A blade-sanding crawler carries its battery across the chassis. One frame stands inside each side wall: the pack slides in sideways through the first and stops in the second, 12 mm short of the far wall. I need that frame. Both walls take the same piece.

Datum is the pack's centre, with x rearward and z up. The pack measures 140 in x and 76 in z, and rails between the frames carry its underside at z = −38. Crews push it in by feel, wearing gloves.

- Side wall: 3 mm sheet. Tapping screws 4.2 × 13 come through it at (−82, −38), (−82, 48) and (92, 48).
- Floor: its top is at z = −50. M4 screws reach 6 mm above it at x = −53 and 87, 9 mm in from the wall.
- Room: x from −95 to 115, z from −50 to 70, and 25 mm inward from the wall.

The pack weighs 3.3 kg, and a 3 g landing puts about 49 N on each frame. Expect rain and salt. We need 24 a year.

The frame has to lead in a pack that is pushed blind, and join wall to floor. At 24 a year a mould isn't worth making, so it is sintered in PA12, which also allows pockets from the rim.

The block is 205 × 105 × 18 mm. Its opening is 140.8 × 76.8 mm: 0.4 mm of play at each end, none below, where it is level with the rails, and 0.8 mm above. Chamfers of 3 mm on both faces guide the pack from either side, so one piece serves both walls.

Three pockets run in from the top, bottom and front rims and leave 2.5 mm skins. A second opening behind the pack takes out more mass. The corners around the screws stay solid. The wall's tapping screws cut into 3.3 mm holes. The floor's M4 screws would strip a thread cut in nylon if they were often undone, so two bores of 5.6 × 9 mm take threaded metal inserts. Bores of 5 mm would be about 0.6 mm too tight for common M4 inserts. If the insert's maker gives another size, that one holds.

CAD program (FreeCAD, mm):

```python
"""Battery frame. One stands inside each side wall; the pack slides through one and into the other, led in by their chamfers.

Drawn from the side: x is rearward, y is up, and z is the thickness, centred on 0. The pack's centre lies at x = 1228, y = 142.
"""

import FreeCAD as App
import Part
from FreeCAD import Vector

PILOT = 3.3                                                         # for 4.2 tapping screws in nylon
BAY_X, BAY_Z, BAY_W, BAY_H, BAY_T = 1240, 144.5, 205, 105, 18
PACK_X = 1228
PACK_Z = 142
PACK_W = 140
PACK_H = 76
BAY_SCREWS = ((1146, 104), (1146, 190), (1320, 190))
FLOOR_SCREWS = (1175, 1315)
Y = Vector(0, 1, 0)


def slab(x0, x1, y0, y1, thickness, start=0, radius=0):
    box = Part.makeBox(x1 - x0, y1 - y0, thickness, Vector(x0, y0, start))
    if radius:
        box = box.makeFillet(radius, [e for e in box.Edges if e.BoundBox.ZLength > thickness / 2])
    return box


def window(x0, x1, y0, y1, radius=0):
    return slab(x0, x1, y0, y1, 600, -300, radius)


def holes(d, points):
    """Through holes along z."""
    return [Part.makeCylinder(d / 2, 700, Vector(x, y, -300)) for x, y in points]


def drill(d, depth, points, way):
    return [Part.makeCylinder(d / 2, depth, Vector(*p), way) for p in points]


def on_pack_rim(edge):
    c = edge.CenterOfMass
    return (abs(abs(c.z) - BAY_T / 2) < 1e-4
            and abs(c.x - PACK_X) < PACK_W / 2 + 2
            and abs(c.y - PACK_Z) < PACK_H / 2 + 2)


bottom = BAY_Z - BAY_H / 2
part = slab(BAY_X - BAY_W / 2, BAY_X + BAY_W / 2, bottom, bottom + BAY_H, BAY_T, -BAY_T / 2, 4)
part = part.cut(window(PACK_X - PACK_W / 2 - 0.4, PACK_X + PACK_W / 2 + 0.4, PACK_Z - PACK_H / 2, PACK_Z + PACK_H / 2 + 0.8, 4))
part = part.makeChamfer(3, [e for e in part.Edges if on_pack_rim(e)])

cuts = [window(1306, 1335, 112, 176, 4)]
for x0, x1, z0, z1 in ((1156, 1310, 184, 200), (1185, 1305, 90, 100.5), (1135, 1154, 113, 181)):     # hollow from the rim
    cuts.append(slab(x0, x1, z0, z1, BAY_T - 5, 2.5 - BAY_T / 2))
cuts += holes(PILOT, BAY_SCREWS)
cuts += drill(5.6, 9, [(x, bottom, 0) for x in FLOOR_SCREWS], Y)    # for common M4 inserts
for tool in cuts:
    part = part.cut(tool)

result = part.removeSplitter()
Part.show(result)
```
